On a short circuit, a coil of 9.6 turns pulls this part up a plastic tube to trip a miniature circuit breaker, at an alternating current between 80 and 160 A rms, 60 Hz. The tube narrows from 4.70 mm at the top to 4.46 mm at its floor, the datum: a steel core's flat face, 4.2 mm across with a 1.7 mm bore, is 12.7 mm above and must be met after a stroke of 3.2 mm, a steel yoke arm surrounds the tube from 0.1 to 1.0 mm above, and a brass striker, with a head 2.2 mm wide and 0.8 mm thick, rests in this part with its underside 4.7 mm above. A 2.1 mm return spring stands on that head, presses up against the core and holds 0.6 N at rest; 200,000 a year are needed, for -25 to 55 °C and no servicing.

Soft C10C steel carries the flux and can be cold headed, which suits 200,000 a year. The body is 4.3 mm in diameter, so it slides with 0.16 mm of play at the narrow end of the tube, and 9.5 mm long, which leaves the 3.2 mm stroke.

A pocket in the top, 2.4 mm wide and 4.8 mm deep, takes the striker's head and the spring. With the gap closed, 4.0 mm remain above the head and the whole spring disappears into it; otherwise the plunger could not reach the core.

The pocket costs pole area. What still faces the core is π/4 × (4.2² - 2.4²) = 9.3 mm². Ignoring the iron, 80 A gives 0.30 T and a mean pull of 0.34 N, below the spring's 0.6 N. At each crest the pull doubles to 0.68 N, but it beats the spring for only 1.8 ms, by 0.08 N at most: that lifts this 0.9 g part less than 0.2 mm before the spring sends it back. 160 A gives a mean of about 1.4 N, well above the spring.

The lower 4.7 mm stay solid, so at rest the yoke arm feeds a full section. The pocket is extruded backward in one blow, and the piece is nickel plated.

The model, in OpenSCAD:

```openscad
// Plunger. Z = 0 is its upper face; at rest the tube's floor, the datum, is at Z = -9.5.

$fn = 96;

PLUNGER_L = 9.5;
POCKET = 4.8;

PLUNGER_SECTION = [
    [0, -PLUNGER_L],
    [1.85, -PLUNGER_L],
    [2.15, 0.3 - PLUNGER_L],
    [2.15, 0],
    [1.2, 0],
    [1.2, -POCKET],
    [0, -POCKET]
];

rotate_extrude()
    polygon(PLUNGER_SECTION);
```
